A robot's reducer is driven by this gear on the end of a motor shaft. It has 19 teeth of module 1.25, 20 degrees, shift +0.3 and 27 mm tip diameter, and the toothed part reaches 22.5 mm forward from the shaft's end face. That face has a 20 mm socket, 27.5 mm deep, in a shaft at least 34 mm thick outside, with an M4 thread in the socket's floor. Peak torque is 60 N m, both ways. Two or three gears normally share it, but the joint to the shaft must stand all of it from one, which is 5,400 N across the teeth. It runs in gear oil at up to 4,340 rpm, and 3,000 are made in a year.

Hard flanks over a tough core mean 16MnCr5, case hardened after hobbing. The teeth's root circle is 21.4 mm and the shank 20.05 mm, so the hob runs out over the shank without touching it.

The shank is ground 0.05 mm over the socket. That gives about 160 MPa of pressure over 24 mm of length, which at a friction of 0.1 holds 240 N m, four times the peak. No key has to weaken either part. An M4 screw through the middle guards against creeping out; its head lies in a 7.5 mm counterbore, 11 mm deep.

With all the force on one gear, the shank bends where it leaves the head: 5,400 N x 11.25 mm is 61 N m, or 77 MPa. The front edge is chamfered to 20 mm to help it into mesh.

The flanks are not ground after hardening, so noise has to be tested. The teeth depend on the other gears taking their share.

The model, in FreeCAD:

```python
"""Pinion."""

import FreeCAD as App
import Part
from FreeCAD import Vector
from math import acos, cos, degrees, pi, radians, sin, tan

PINION_L = 22.5
PINION_TEETH = 19
PINION_MODULE = 1.25
PINION_SHIFT = 0.3
PINION_FACE_D, PINION_HOLE_D = 20, 7.5
BACKLASH = 0.08
SHANK_D = 20
SHANK_L = 26
SHANK_FIT = 0.05
PINION_SEAT = 11


def polar(r, angle):
    return Vector(r * cos(radians(angle)), r * sin(radians(angle)), 0)


def half_section(points):
    """The section to revolve about Z, from corners (r, z)."""
    corners = [Vector(r, 0, z) for r, z in points]
    return Part.Face(Part.makePolygon(corners + corners[:1]))


def spline(points):
    curve = Part.BSplineCurve()
    curve.interpolate(points)
    return curve.toShape()


def arc(r, start, end):
    """An arc about the origin, between two angles."""
    return Part.Arc(polar(r, start), polar(r, (start + end) / 2), polar(r, end)).toShape()


def gear_outline(module, teeth, shift=0, backlash=BACKLASH, addendum=1, dedendum=1.25):
    """Involute teeth with a pressure angle of 20 degrees, the first one on +X."""
    pitch_r, alpha = module * teeth / 2, radians(20)
    base, tip, root = pitch_r * cos(alpha), pitch_r + module * (addendum + shift), pitch_r - module * (dedendum - shift)
    involute = lambda a: tan(a) - a
    thickness = module * (pi / 2 + 2 * shift * tan(alpha)) - backlash
    half = lambda r: degrees(thickness / (2 * pitch_r) + involute(alpha) - involute(acos(min(base / r, 1))))
    radii = [root + (tip - root) * k / 5 for k in range(6)]
    edges = []
    for angle in (360 * k / teeth for k in range(teeth)):
        edges.append(spline([polar(r, angle - half(r)) for r in radii]))
        edges.append(arc(tip, angle - half(tip), angle + half(tip)))
        edges.append(spline([polar(r, angle + half(r)) for r in reversed(radii)]))
        edges.append(arc(root, angle + half(root), angle + 360 / teeth - half(root)))
    return Part.Face(Part.Wire(edges))


PINION_TIP_R, SHANK_R = PINION_MODULE * (PINION_TEETH / 2 + 1 + PINION_SHIFT), (SHANK_D + SHANK_FIT) / 2
PINION_HEAD = [(PINION_FACE_D / 2, -PINION_L), (PINION_TIP_R, 1.5 - PINION_L), (PINION_TIP_R, 0)]
PINION_SHANK = [(SHANK_R - 0.5, SHANK_L), (SHANK_R, SHANK_L - 1.5), (SHANK_R, 0)]

origin, axis = Vector(0, 0, 0), Vector(0, 0, 1)

teeth = gear_outline(PINION_MODULE, PINION_TEETH, PINION_SHIFT, addendum=1.1).extrude(Vector(0, 0, -PINION_L))

head = half_section([(0, -PINION_L), *PINION_HEAD, (0, 0)]).revolve(origin, axis, 360)
head.rotate(origin, axis, 180 / PINION_TEETH)  # the seam lies in a gap between two teeth
shank = half_section([(0, SHANK_L), *PINION_SHANK, (0, 0)]).revolve(origin, axis, 360)
pinion = head.common(teeth).fuse(shank).removeSplitter()

front = Vector(0, 0, -PINION_L)
hole = Part.makeCylinder(4.5 / 2, PINION_L + SHANK_L, front)
counterbore = Part.makeCylinder(PINION_HOLE_D / 2, PINION_SEAT, front)
pinion = pinion.cut(counterbore).cut(hole).removeSplitter()

result = pinion
Part.show(result)
```
